- Front end of an 86 mm square brushless motor: it bolts the motor to a gearbox and holds the front bearing. z = 0 is the mounting face, + rearward.
- Gearbox: 73.04 mm pilot bore, 2.5 mm deep; four M5 threads on a 69.6 mm square. The screws go in from behind, heads 8.5 mm across on spring washers of 10 mm.
- Bearing 17 × 40 × 12, z = 1 to 13, pushed forward with about 40 N. The shaft that passes through is 17 mm across up to z = 0 and 14 mm in front of it.
- Stator stack from z = 14.5, with an 80 mm recess 2 mm deep. Rotor 44 mm across, from z = 15.5, air gap 0.5 mm.
- Four M4 tie screws at (38.5, 23) mm and its quarter turns, heads 8 mm across and 3.1 mm high at the front.
- Windings and their plastic reach forward to z = 6, between 23.8 and 37.3 mm radius.
- It carries the 2 kg motor.
- 10,000 a year.

This piece centres three things on one axis: gearbox, bearing and stator. It is die-cast in A380, turned from both sides and drilled, and the pockets for the tie screws' heads are milled.

The pilot is 73 mm across and 2 mm high. Toward the stack a 79.9 mm register stands out 1.8 mm. Its 0.7 mm lead-in is wider than the air gap, so it finds the recess even with the rotor pulled against the bore.

The bearing sits in a boss of 23 mm radius, just inside the windings, with a 3 mm wall. Round it the shield is hollowed to z = 3 mm, 3 mm clear of the plastic.

The flange is 8 mm thick at the corners, which are cut away behind it for the M5 heads. The tie screws' heads lie in pockets 3.5 mm deep, open to the side, so they stay 0.4 mm under the mounting face. Small cored holes take metal out of the thick shoulders.

The part in CadQuery (millimetres):

```python
"""Front shield."""

from math import radians, tan
import cadquery as cq

DRAFT = 1.5
DEEP_DRAFT = 1
POCKET_DRAFT = 3
STOCK = 0.5  # on machined faces
EDGE = 1
LEAD_IN = 0.5
CLEARANCE_HOLE = {4: 4.5, 5: 5.5, 6: 6.6}
END_BEARING = (17, 40, 12)  # 6203
MOTOR_W = 86
MOTOR_HOLES, MOTOR_THREAD, PILOT_D, PILOT_H = 69.6, 5, 73, 2  # NEMA 34
MOTOR_FLANGE_T = 8
MOTOR_CORNER = 5
STACK_START = 14.5
HOLLOW_R, SHOULDER_R = 6, 3
TIE_AT, TIE_THREAD, TIE_POCKET_W, TIE_POCKET_DEPTH = (38.5, 23), 4, 8.6, 3.5
SHOULDER_CORE_AT, SHOULDER_CORE_D, SHOULDER_CORE_DEPTH = (37.8, -23.3), 4.4, 13
REGISTER_D, REGISTER_H, REGISTER_PLAY, REGISTER_LEAD = 80, 1.8, 0.1, 0.7  # the lead-in is wider than the air gap
SHIELD_BORE_R, SHIELD_WALL = 38, 3
FRONT_BEARING_Z, FRONT_BOSS_R, FRONT_RELIEF_D, SHAFT_HOLE_D = 1, 23, 33, 18


def lean(height, angle=DRAFT):
    """How far a drafted wall leans over that height."""
    return height * tan(radians(angle))


def outline(*corners):
    """A closed outline through corners (x, y), or (x, y, radius) where they are rounded."""
    points = [corner[:2] for corner in corners]
    sketch = cq.Sketch().polygon([*points, points[0]])
    for corner in corners:
        if len(corner) > 2:
            nearest = cq.selectors.NearestToPointSelector((corner[0], corner[1], 0))
            sketch = sketch.vertices(nearest).fillet(corner[2]).reset()
    return sketch


def turned(*corners):
    """The solid of a half section (radius, z) about z."""
    return cq.Workplane("XZ").placeSketch(outline(*corners)).revolve(360, (0, 0, 0), (0, 1, 0))


def quartered(x, y):
    """A point and its three turns about z."""
    return [(x, y), (-y, x), (-x, -y), (y, -x)]


MOTOR_HOLES_AT = quartered(MOTOR_HOLES / 2, MOTOR_HOLES / 2)
TIES_AT = quartered(*TIE_AT)

seat = STACK_START + STOCK
tip = seat + REGISTER_H
bore, boss_top, pilot = END_BEARING[1] / 2, FRONT_BEARING_Z + END_BEARING[2], PILOT_D / 2

# the square body, drafted from the unmachined motor face
inset = lean(STOCK, DEEP_DRAFT)
square = (
    cq.Sketch()
    .rect(MOTOR_W - 2 * inset, MOTOR_W - 2 * inset)
    .vertices()
    .fillet(MOTOR_CORNER - inset)
    .reset()
)
shield = cq.Workplane("XY").placeSketch(square).extrude(STACK_START, taper=DEEP_DRAFT)

# hollows over the motor's screws, drafted down from the stack's side
wall = MOTOR_HOLES / 2 - HOLLOW_R
hollow = (
    cq.Workplane(cq.Plane(origin=(0, 0, seat), xDir=(0, 1, 0), normal=(0, 0, -1)))
    .placeSketch(
        outline(
            (wall, wall, HOLLOW_R),
            (MOTOR_W / 2 - 0.3, wall, SHOULDER_R),
            (MOTOR_W / 2 - 0.1, wall - 2 * SHOULDER_R),
            (MOTOR_W, wall - 2 * SHOULDER_R),
            (MOTOR_W, MOTOR_W),
            (wall - 2 * SHOULDER_R, MOTOR_W),
            (wall - 2 * SHOULDER_R, MOTOR_W / 2 - 0.1),
            (wall, MOTOR_W / 2 - 0.3, SHOULDER_R),
        )
    )
    .extrude(seat - MOTOR_FLANGE_T, taper=DEEP_DRAFT)
)

# shoulders are cored from the stack's side
core_r = SHOULDER_CORE_D / 2
shoulder_core = turned(
    (0, seat),
    (core_r + lean(SHOULDER_CORE_DEPTH, POCKET_DRAFT - 0.5), seat),
    (core_r, seat - SHOULDER_CORE_DEPTH, EDGE),
    (0, seat - SHOULDER_CORE_DEPTH),
).translate((*SHOULDER_CORE_AT, 0))

tie_pocket = (
    cq.Workplane("XY")
    .center(TIE_AT[0] + TIE_POCKET_W / 2, TIE_AT[1])
    .slot2D(2 * TIE_POCKET_W, TIE_POCKET_W)
    .extrude(TIE_POCKET_DEPTH)
)

for angle in (0, 90, 180, 270):
    for tool in (hollow, shoulder_core, tie_pocket):
        shield = shield.cut(tool.rotate((0, 0, 0), (0, 0, 1), angle))

# the motor's pilot and the register toward the stack
register_r, register_tip = (REGISTER_D - REGISTER_PLAY) / 2, STACK_START + REGISTER_H
shield = shield.union(
    turned(
        (0, -PILOT_H),
        (pilot - LEAD_IN, -PILOT_H),
        (pilot, LEAD_IN - PILOT_H),
        (pilot, 0),
        (register_r, 0),
        (register_r, register_tip - REGISTER_LEAD),
        (register_r - REGISTER_LEAD, register_tip),
        (0, register_tip),
    )
)

# room for the coil ends, and the bearing's boss
relief_r = FRONT_RELIEF_D / 2
shield = shield.cut(
    turned(
        (0, FRONT_BEARING_Z - LEAD_IN),
        (relief_r - STOCK, FRONT_BEARING_Z - LEAD_IN, EDGE),
        (relief_r + STOCK, FRONT_BEARING_Z + STOCK),
        (relief_r + STOCK, boss_top + STOCK),
        (FRONT_BOSS_R, boss_top + STOCK),
        (FRONT_BOSS_R + lean(boss_top), SHIELD_WALL, 1.5),
        (SHIELD_BORE_R - lean(tip), SHIELD_WALL, 1.5),
        (SHIELD_BORE_R, tip),
        (0, tip),
    )
)

# the shaft hole and the bearing's seat
shield = shield.cut(
    turned(
        (0, -2 * PILOT_H),
        (SHAFT_HOLE_D / 2, -2 * PILOT_H),
        (SHAFT_HOLE_D / 2, FRONT_BEARING_Z),
        (bore, FRONT_BEARING_Z),
        (bore, boss_top - LEAD_IN),
        (bore + LEAD_IN, boss_top),
        (FRONT_BOSS_R + EDGE, boss_top),
        (FRONT_BOSS_R + EDGE, STACK_START),
        (0, STACK_START),
    )
)

for points, thread in ((MOTOR_HOLES_AT, MOTOR_THREAD), (TIES_AT, TIE_THREAD)):
    holes = cq.Workplane("XY").pushPoints(points).circle(CLEARANCE_HOLE[thread] / 2).extrude(STACK_START)
    shield = shield.cut(holes)

result = shield
```
